Filled bags, 500 mm wide, must be lined up on a roller conveyor before a robot picks them. One guide stands on each side of the bag. The same part serves both sides, turned over.

- The guiding faces stand 510 mm apart. Bags may arrive up to 60 mm off line.
- Two round stays, 16 mm across, are welded to the back of each guide. They are 264 mm apart along the conveyor, the first 114 mm from the guide's downstream end, with axes 55 mm above the roller tops.
- The guide must clear the rollers below. A flattening roller crosses above it and can come down to 110 mm over the roller tops.
- A skewed bag pushes sideways with up to 75 N anywhere along the guide.
- Woven cloth slides along it all day, often with fertiliser dust.
- We make 40 conveyors a year, so 80 guides.

Fertiliser dust and constant rubbing would soon strip paint, so I use bare 304 sheet, 3 mm thick. It is laser-cut as a plain strip and folded once.

The strip is 100 mm high. Centred on the stays, it runs from 5 to 105 mm above the rollers and clears the flattening roller by 5 mm. A straight run of 440 mm holds the bag in line. The next 200 mm bends away by 20° and opens the mouth by 68 mm on each side, enough for a bag that is 60 mm off.

The flared end overhangs the nearer stay by about 250 mm. With 75 N at its tip, the strip bends with 18,750 N·mm on a modulus of 150 mm³. That is 125 N/mm², well under the steel's yield. With no holes and a symmetrical height, the same piece fits either side.

CAD program (build123d, mm):

```python
"""Bag guide."""

import math
from functools import cache
from build123d import *

def polar(radius, angle, x=0, y=0):
    return x + radius * math.cos(math.radians(angle)), y + radius * math.sin(math.radians(angle))


BAG_GUIDE_T = 3
BAG_GUIDE_H = 100
BAG_GUIDE_L = 440
FLARE_L = 200
FLARE_ANGLE = 20


def bent_strip(middle_line, thickness, width):
    """Sheet bent at one thickness' inner radius, its width along z."""
    with BuildPart() as strip:
        with BuildSketch():
            with BuildLine():
                FilletPolyline(*middle_line, radius=1.5 * thickness)
            trace(line_width=thickness)
        extrude(amount=width / 2, both=True)
    return strip.part


BAG_GUIDE_LINE = [(0, BAG_GUIDE_T / 2), (BAG_GUIDE_L, BAG_GUIDE_T / 2), polar(FLARE_L, FLARE_ANGLE, BAG_GUIDE_L, BAG_GUIDE_T / 2)]


@cache
def make_bag_guide():
    """Runs upstream along x; its face lies on y = 0, and the stays' axes on z = 0, 55 above the roller tops."""
    with BuildPart() as guide:
        add(bent_strip(BAG_GUIDE_LINE, BAG_GUIDE_T, BAG_GUIDE_H))
    return guide.part


result = make_bag_guide()
```
